To move a labware deck 270 mm either way from its middle, a fixed pinion needs teeth to push against on the deck's underside. The pinion has 20 teeth of module 1 and 20° pressure angle, and pushes with 40 N at most. With the pitch line and the deck's mounting face as datum, its teeth span 0.5 to 9.5 mm below that face. The part lies in a channel 674 mm long and 9 mm deep, whose straight rear wall is 11 mm behind the pitch line. Seven M3 threads are waiting in the deck, 90 mm apart and 6.2 mm behind the pitch line. Nothing may hang out of the channel. The room is dry, and 300 are needed a year.

The teeth see little force but must run true over 540 mm. Bright C45 flat bar, 12 × 8 mm, comes straight enough to lie against the channel's wall, which then sets the pitch line. It is sawn to 570 mm, drilled, and toothed on a milling machine with a module 1 rack cutter.

There are 181 gaps, so about 14 mm of teeth remain beyond each end of travel. The gaps are 0.02 mm wider than nominal to leave running play.

At 8 mm high the bar stays 1 mm inside the channel and meshes over 7.5 mm of the pinion's face. With 40 N at a tooth's tip, a root 2.46 mm thick bends at about 12 MPa. The seven holes are counterbored 3.3 mm deep, which hides the M3 heads.

The model, in CadQuery:

```python
"""Rack. The pitch line is y = 0, and Y points to the channel's rear wall; the face against the deck is z = 8, and the counterbores open at z = 0."""

import math
import cadquery as cq

MODULE = 1
PRESSURE_ANGLE = 20
BACKLASH = 0.02
RACK_GAPS, RACK_W, RACK_H = 181, 12, 8
RACK_L, RACK_HOLES, RACK_HOLE_Y = 570, [k * 90 for k in range(-3, 4)], 6.2
CLEARANCE = {2.5: 2.7, 3: 3.4, 4: 4.5, 5: 5.5, 6: 6.6}
CAP_HEAD = {2.5: 4.5, 3: 5.5, 4: 7, 5: 8.5, 6: 10}
SCREW_D, SCREW_GRIP = 3, 4.7

pitch, slope = math.pi * MODULE, math.tan(math.radians(PRESSURE_ANGLE))
mouth, root = (pitch / 4 + BACKLASH / 2 + depth * MODULE * slope for depth in (1, -1.25))

profile = [(-RACK_L / 2, RACK_W - MODULE), (-RACK_L / 2, -MODULE)]
for i in range(RACK_GAPS):
    x = (i - (RACK_GAPS - 1) / 2) * pitch
    profile += [
        (x - mouth, -MODULE),
        (x - root, 1.25 * MODULE),
        (x + root, 1.25 * MODULE),
        (x + mouth, -MODULE),
    ]
profile += [(RACK_L / 2, -MODULE), (RACK_L / 2, RACK_W - MODULE)]

result = (
    cq.Workplane("XY")
    .polyline(profile)
    .close()
    .extrude(RACK_H)
    # Seen from below: local x is Y, local y is X
    .copyWorkplane(cq.Workplane("YX"))
    .pushPoints([(RACK_HOLE_Y, x) for x in RACK_HOLES])
    .cboreHole(CLEARANCE[SCREW_D], CAP_HEAD[SCREW_D] + 0.5, RACK_H - SCREW_GRIP)
)
```
